A robot's screwdriver picks up M3 pan-head screws (ISO 7045, head 5.6 mm across) by vacuum. This part holds the screw at the bit and retreats as the screw goes in.

The datum is a ledge inside the nozzle, upward positive.
- Guide bore: 12 mm below the ledge, down to -3 mm, and 14 mm above it.
- A fixed floor lies at 35 mm. Travel is 7 mm, then a solid stop.
- A spring, 13.4 mm outside and 11 mm inside, fits between 7 mm and that floor. It pushes down with 15 N at rest.
- The bit, 4.5 mm across, runs through the middle. Its tip rests at -19 mm.
- Vacuum above is 0.8 bar; it must not draw the part in.
- The part slides at every screw, with no grease near the work. The nozzle is of 303 stainless.
- 1,500 are needed a year.

The tube is a small piston. Its 13.93 mm shoulder rests on the ledge and seals in the 14 mm bore by close fit, with no ring to wear. Vacuum draws it up with 0.08 × 152 = 12 N, less than the spring's 15 N, so it stays out.

The shoulder is 7 mm high, up to the spring. Above it, a 10.6 mm neck centres the spring and ends at 28 mm, which gives the 7 mm of travel before it meets the floor. Below, an 11.92 mm stem slides in the guide.

The mouth is at -22 mm. It is 5.8 mm wide and 2 mm deep, with a chamfer to lead the head in. Behind it the bore narrows to 4.9 mm: the head's dome seals on that edge, and the 4.5 mm bit still passes. The bit's tip waits 1 mm behind that edge. Further up, the bore opens to 7 mm for air.

It is turned from Nitronic 60 (UNS S21800) and passivated, so it does not rust. The nozzle is 303 stainless, and without grease a tube of 303 would gall in it and stick. Nitronic 60 is a stainless that resists galling against 303, so the tube can run dry. Its bar costs more than 303 and is slower to turn.

The part in build123d (millimetres):

```python
"""Suction tube, of Nitronic 60 to run dry in a 303 nozzle. Up is +z, as in the brief, but the brief's datum, the ledge, lies at z = -55."""

from build123d import *

CUT = Mode.SUBTRACT
PITCH = {3: 0.5, 4: 0.7, 5: 0.8, 6: 1, 8: 1.25, 10: 1.5, 12: 1, 16: 1, 20: 1, 32: 1.5}
TUBE_D = 12
TUBE_TIP = -77
PISTON_D, PISTON_Z, PISTON_H, TUBE_TRAVEL, CHAMBER_FLOOR = 14, -55, 7, 7, -20
MOUTH_D, MOUTH_DEPTH, MOUTH_LEAD, THROAT_D = 5.8, 2, 0.5, 4.9  # guides an ISO 7045 M3 head and seals on its dome


def stepped(z, *steps, edge=0.4, bore=False):
    """A turned outline as (diameter, z) points: from z through steps of (diameter, end), with a lead-in on each outer corner but a groove's."""
    way, points = -1 if bore else 1, []
    grooves = [n for n in range(1, len(steps) - 1) if way * steps[n][0] < min(way * steps[n - 1][0], way * steps[n + 1][0])]
    for k, (d, end) in enumerate(steps):
        before, after = (edge if not 0 <= n < len(steps) else min(edge * (n not in grooves), max(way * (d - steps[n][0]) / 2, 0)) for n in (k - 1, k + 1))
        points += [(d - 2 * way * before, z), (d, z + before), (d, end - after), (d - 2 * way * after, end)]
        z = end
    return list(dict.fromkeys((round(d, 3), round(z, 3)) for d, z in points))


SUCTION_TUBE = (stepped(TUBE_TIP, (TUBE_D - 0.08, PISTON_Z), (PISTON_D - 0.07, PISTON_Z + PISTON_H), (10.6, CHAMBER_FLOOR - TUBE_TRAVEL), edge=0.2),
                [(MOUTH_D + 2 * MOUTH_LEAD, TUBE_TIP),
                 *stepped(TUBE_TIP + MOUTH_LEAD, (MOUTH_D, TUBE_TIP + MOUTH_DEPTH), (THROAT_D, TUBE_TIP + 4), (7, CHAMBER_FLOOR - TUBE_TRAVEL), edge=0, bore=True)])


def turned(outside, bore=(), mode=Mode.ADD):
    bore = list(bore) or [(0, outside[-1][1])]
    closing = [(0, outside[0][1])] if bore[0][0] == 0 else []
    with BuildSketch(Plane.XZ) as section:
        Polygon(*[(d / 2, z) for d, z in [*outside, *bore[::-1], *closing]], align=None)
    revolve(section.sketch, Axis.Z, mode=mode)


def drill(table):
    for holes in table.values():
        cuts = [(holes.d, holes.depth)] + [(holes.head, holes.sunk)] * bool(holes.head)
        if holes.kind == "blind":
            cuts.append((holes.d - PITCH[holes.d], holes.depth + 2.5 * PITCH[holes.d]))
        with Locations(*[Plane(spot, z_dir=holes.way) for spot in holes.spots]):
            for d, depth in cuts:
                Cylinder(d / 2, depth, align=(Align.CENTER, Align.CENTER, Align.MIN), mode=CUT)


profile = SUCTION_TUBE
holes = None

with BuildPart() as part:
    turned(*profile)
    drill(holes or {})

result = part.part
```
